Job: press one edge of a circuit board up under a rail's fixed lip. Datum is the belt's top face, the board's edge and the rail's middle.

A lift plate pushes the piece from below. With a 1.6 mm board clamped, the board's underside is 5.6 above the belt and the plate's top 46 below it. From there the plate rises 1.2 for thin boards and sinks 22.4 to release. Two 6 mm shoulders on the rail, 70 mm either side of the middle and 31 below the belt, guide the piece; it must follow the plate down by its own weight.

The belt fills the first 3.2 mm in from the board's edge, and parts may begin soon after, so stay between 3.5 and 5.5. At the shoulders there is less room: a spacer behind the piece ends at 3.65, and the screw's head begins at 5.4. A stop blade stands 217 mm from the middle; its case begins at 215, from 25 below the belt down. A board sensor crosses under the piece with its top 40 below the belt, 23 to 47 mm from the middle on one rail and 162 to 186 on the other. Boards are up to 450 long. Force is 50 N along the edge. We need 300 a year.

Only 2 mm of width is free beside the belt, and 1.75 at the shoulders, so this is a flat piece standing on edge: 1.5 mm stainless 304, laser-cut, with no bend and no coating to wear off.

The strip is 424 mm long and ends 5 mm before the stop blade and 3 before its case. Two legs, 24 mm wide, stand on the plate and make the piece 51.6 mm high. Elsewhere its underside is 15 below the belt, or 37.4 when released, which clears the sensor by 2.6. The bar reaches 142 mm past each leg's middle. With 50 N spread along it, the moment there is about 1.2 Nm. Above the leg's slot only 10.5 mm of height is left, so the stress is at most 1,200 / (1.5 × 10.5² / 6) = 44 MPa. The free end is 20.6 mm high and by itself gives about 0.03 mm. The legs only stand on the plate, so the bar's middle bends too and tips them, which adds 0.05, and the narrow place above each slot adds 0.03. The ends drop about 0.1 mm in all, which is little beside a board's own bow.

Each leg has an upright slot, 6.4 mm wide for the 6 mm shoulder, so the strip can drop freely. The slots allow 25 mm of travel for the 23.6 that the plate makes. The corners have 3 mm radii.

The part in CadQuery (millimetres):

```python
"""Clamp strip."""

import math
import cadquery as cq

SIDES = (-1, 1)
THIN = 1.5
LIP_Z = 7.2
LIFT_Z = (-49, -46)
BOARD_T, THINNEST_BOARD = 1.6, 0.4
CAM_THROW = 12
CAM_POSE = 30
CAM_RISE = CAM_THROW * math.cos(math.radians(CAM_POSE))
LIFT_RANGE = (-CAM_THROW - CAM_RISE, round(BOARD_T - THINNEST_BOARD, 1))
STRIP_X, STRIP_Y, STRIP_LEG, STRIP_SCREW_Z = 212, 3.7, 70, -31  # the strips stand inside the belts, and reach 2 past them


def make_clamp_strip():
    """Stands on the lift plate, and presses the board's edge under the rail's lip."""
    top, low = LIP_Z - BOARD_T, -15
    face = cq.Plane.named("XZ", origin=(0, STRIP_Y + THIN, 0))
    half = [
        (STRIP_LEG - 12, low),
        (STRIP_LEG - 12, LIFT_Z[1]),
        (STRIP_LEG + 12, LIFT_Z[1]),
        (STRIP_LEG + 12, low),
        (STRIP_X, low),
        (STRIP_X, top),
    ]
    slots = (
        cq.Workplane(face)
        .pushPoints([(side * STRIP_LEG, STRIP_SCREW_Z - sum(LIFT_RANGE) / 2) for side in SIDES])
        .slot2D(LIFT_RANGE[1] - LIFT_RANGE[0] + 1 + 6.4, 6.4, 90)
        .extrude(THIN)
    )
    return (
        cq.Workplane(face)
        .polyline(half + [(-x, z) for x, z in half[::-1]])
        .close()
        .extrude(THIN)
        .edges("|Y")
        .fillet(3)
        .cut(slots)
    )


result = make_clamp_strip()
```
